- Sets the cutting depth of a cable stripper by raising one bearing block up to 10 mm.
- Datum: a vertical slot wall, and the underside of the raised block at its lowest.
- A fixed ramp faces the wall. It meets the datum height 18.5 from the wall and touches the wall 32 lower, at 60 degrees to the horizontal.
- An M8 set screw comes square through the wall, 15 below the datum height, and pushes the piece up the ramp.
- Room along the shaft: 25.2, open on one side, so the piece must not wander out.
- The block presses down with up to 1.7 kN, spring load included.
- Greased monthly; some dust. Yearly need: 2,000.

The space is a triangle, so the part is one too: a 60 degree wedge, 24 thick, with 0.5 mm play at the wall. Moving it in by 5.8 mm raises the block by the full 10.

The screw stays at one height while the wedge climbs, so it ends 25 below the wedge's top. I make the wedge 27 high, which keeps the screw's centre on it. Carrying it down to the full 32 would only add a knife edge.

A groove 9 wide and 1.5 deep runs the whole height of the back. The M8 tip sits in it and keeps the wedge from sliding out of the open side. The price is a thin lower end, with 0.9 mm behind the groove.

C45 milled from flat bar is enough. The top face carries 1.7 kN on about 18 x 24 mm, or 4 N/mm². Blackening holds some grease.

CAD program (OpenSCAD, mm):

```openscad
// Depth wedge. At its lowest: x runs inward from the slot's wall, and the upper block stands on y = 0.

$fn = 96;

RAMP_H = 32;
RAMP_ANGLE = 60;
WEDGE_H = 27;  // for 10 of setting
WEDGE_W = 24;
WEDGE_PLAY = 0.5;
WEDGE_GROOVE_W = 9;
WEDGE_GROOVE = 2;
RAMP_W = RAMP_H / tan(RAMP_ANGLE);

module wedge() {
    difference() {
        linear_extrude(height = WEDGE_W, center = true)
            polygon([
                [WEDGE_PLAY, 0],
                [WEDGE_PLAY, -WEDGE_H],
                [RAMP_W * (1 - WEDGE_H / RAMP_H), -WEDGE_H],
                [RAMP_W, 0]
            ]);
        // the screw's tip runs in it, and keeps the wedge in the slot
        cube([2 * WEDGE_GROOVE, 2 * RAMP_H, WEDGE_GROOVE_W], center = true);
    }
}

wedge();
```
